A sheet metal rack 4.45 m high has two uprights on its loading side, with facing inner sides 3248 mm apart and 160 mm wide, and this part joins them near the top, once above the other. Empty pallets are set in from this side, lifted over stops 35 mm high. On the top shelf an empty pallet's pins end 4125 mm above the floor, and the highest stack ends at 4145 mm; the lower of the two parts is centred at 4220 mm, the upper at 4400 mm. The shelves' off-centre load presses the uprights together with about 2.5 kN, and a lean allowance of 1/200 of the stored weight adds 0.8 kN sideways at the top; the rack stands indoors, and 40 are needed a year.

With the side left open for pallets, no diagonal is possible. The part must therefore act as the stiff top of a portal, not just as a strut, and it needs bending stiffness as well as area.

A square tube of 100 x 100 x 5 mm does this. The lean load gives about 0.8 kN x 4.3 m / 4 = 0.86 kN m at a corner, or 16 MPa if one tube takes it alone. The 2.5 kN thrust is negligible against a buckling load of about 250 kN. (The Euler load of 530 kN does not count, as the tube yields at 430 kN.)

The size also suits the neighbours. Centred at 4220 mm, the lower tube's underside is at 4170 mm, 25 mm above the highest stack. A pallet on its way over the stops has its pins at 4160 mm or more, so the forklift has only 10 mm of height to spare there, which is too little for a driver at 4 m up. The lower tube must therefore be welded on 60 mm higher, centred at 4280 mm: that leaves the forklift 70 mm, and 20 mm between the two tubes. The part itself stays as it is. On the 160 mm upright there is room for a weld along both sides.

Each piece is S235 tube sawn square to 3248 mm, so the cut length itself sets the distance between the uprights.

The model, in build123d:

```python
"""Tower side beam."""

from collections import namedtuple
from build123d import *

Stock = namedtuple("Stock", "kind w h wall", defaults=(0, 0))
PALLET_L = 3100
TOWER_TUBE = Stock("box", 100, 100, 5)
SHELF_RAIL = Stock("angle", 70, 100, 12)
PALLET_PLAY = 4
TOWER_IN = PALLET_L / 2 + PALLET_PLAY + SHELF_RAIL.w


def section(stock):
    """The section of a stock bar, across x. An angle has its heel on the axis."""
    with BuildSketch(Plane.YZ) as sketch:
        if stock.kind == "box":
            RectangleRounded(stock.w, stock.h, 2 * stock.wall)
            RectangleRounded(stock.w - 2 * stock.wall, stock.h - 2 * stock.wall, stock.wall, mode=Mode.SUBTRACT)
        elif stock.kind == "rect":
            Rectangle(stock.w, stock.h)
        elif stock.kind == "angle":
            Rectangle(stock.w, stock.wall, align=Align.MIN)
            Rectangle(stock.wall, stock.h, align=Align.MIN)
        else:
            Circle(stock.w / 2)
            if stock.wall:
                Circle(stock.w / 2 - stock.wall, mode=Mode.SUBTRACT)
    return sketch.sketch


with BuildPart() as part:
    extrude(section(TOWER_TUBE), amount=(2 * TOWER_IN) / 2, both=True)

result = part.part
```
